A chair cart is pushed by a tall handle at one end, which also keeps the chairs from falling back. This part is the handle's main piece.

From the feet of its legs, which stand 109 mm above the floor:
- The legs stand upright in two sockets, 404 mm between axes, bore 31 mm, 61 mm deep.
- An M6 screw with a 90 degree cone point comes through each socket from the inner side, 45 mm up. It must keep the leg from lifting out.
- A straight crossbar is welded between the legs, its axis 654 mm up.
- The top of the grip must be 841 to 1,091 mm up.
- Brake pedals reach about 85 mm behind the legs' axes, and the user walks behind them.

A level push of 150 N at the grip must not make it yield. It is powder-coated to 80 micrometres. Yearly need: 2,000.

One length of S235 tube, 30 x 1.5 mm, makes both legs and the grip. It enters the 31 mm bores with 0.84 mm of play once coated. At the socket's mouth the push gives 75 × 906 / 912 mm³ = 75 MPa, a third of yield.

The legs run straight for 697 mm, past the crossbar, then lean back 25 degrees. That carries the grip's axis 115 mm behind the legs, beyond the pedals, so the user's feet have room. The top of the grip is 981 mm above the feet.

All four bends have one 100 mm radius, so the mandrel bender keeps one tool. The straights between them, 150 mm on the slopes and 204 mm at the grip, leave room for its clamp.

Each leg has a 4.5 mm hole in its inner wall only. It is smaller than the screw, so the cone seats on its rim and centres the leg fore and aft. The feet have a 0.5 mm chamfer.

The model, in CadQuery:

```python
"""Hoop."""

from math import cos, radians, sin, tan
import cadquery as cq

HEIGHT = 1090
FRAME_Z = 105  # the cart frame's underside, above the floor
REAR_T = 4  # the frame's sheet, on which the legs' feet stand
TUBE_D, TUBE_R = 30, 100
TUBE_WALL, FOOT_CHAMFER = 1.5, 0.5
LEG_X = 202  # legs, sockets and casters
LEAN, LEAN_STRAIGHT = 25, 150
LOCK_Z = 49  # the screws' axes, above the frame's underside
LOCK_HOLE_D = 4.5  # in each leg, the seat of its screw's cone point
SEAT_Z = FRAME_Z + REAR_T  # the legs' feet, above the floor
LOCK_H = LOCK_Z - REAR_T  # above the feet of sockets and legs
GRIP_STRAIGHT = 2 * (LEG_X - TUBE_R)
KNEE = TUBE_R * tan(radians(LEAN / 2))
SLOPE = KNEE + LEAN_STRAIGHT + TUBE_R
GRIP_Y, GRIP_Z = SLOPE * sin(radians(LEAN)), HEIGHT - TUBE_D / 2 - SEAT_Z  # from the legs' feet
KNEE_Z = GRIP_Z - SLOPE * cos(radians(LEAN))
LEG_STRAIGHT = KNEE_Z - KNEE

up_slope = cq.Vector(0, sin(radians(LEAN)), cos(radians(LEAN)))
knee, grip = cq.Vector(LEG_X, 0, KNEE_Z), cq.Vector(0, GRIP_Y, GRIP_Z)

foot, leg_top = cq.Vector(LEG_X, 0, 0), cq.Vector(LEG_X, 0, LEG_STRAIGHT)
slope_start = knee + up_slope * KNEE
slope_end = slope_start + up_slope * LEAN_STRAIGHT
grip_end = grip + cq.Vector(GRIP_STRAIGHT / 2, 0, 0)

leg = cq.Edge.makeLine(foot, leg_top)
lean = cq.Edge.makeTangentArc(leg_top, cq.Vector(0, 0, 1), slope_start)
slope = cq.Edge.makeLine(slope_start, slope_end)
corner = cq.Edge.makeTangentArc(slope_end, up_slope, grip_end)
path = cq.Wire.assembleEdges([leg, lean, slope, corner, cq.Edge.makeLine(grip_end, grip)])

lock_holes = (
    cq.Workplane("YZ")
    .center(0, LOCK_H)
    .circle(LOCK_HOLE_D / 2)
    .extrude(LEG_X, both=True)
)

hoop = (
    cq.Workplane("XY")
    .center(LEG_X, 0)
    .circle(TUBE_D / 2)
    .circle(TUBE_D / 2 - TUBE_WALL)
    .sweep(path)
    .faces("<Z")
    .edges(cq.selectors.RadiusNthSelector(-1))
    .chamfer(FOOT_CHAMFER)
    .mirror("YZ", union=True)
    .cut(lock_holes)
)

result = hoop
```
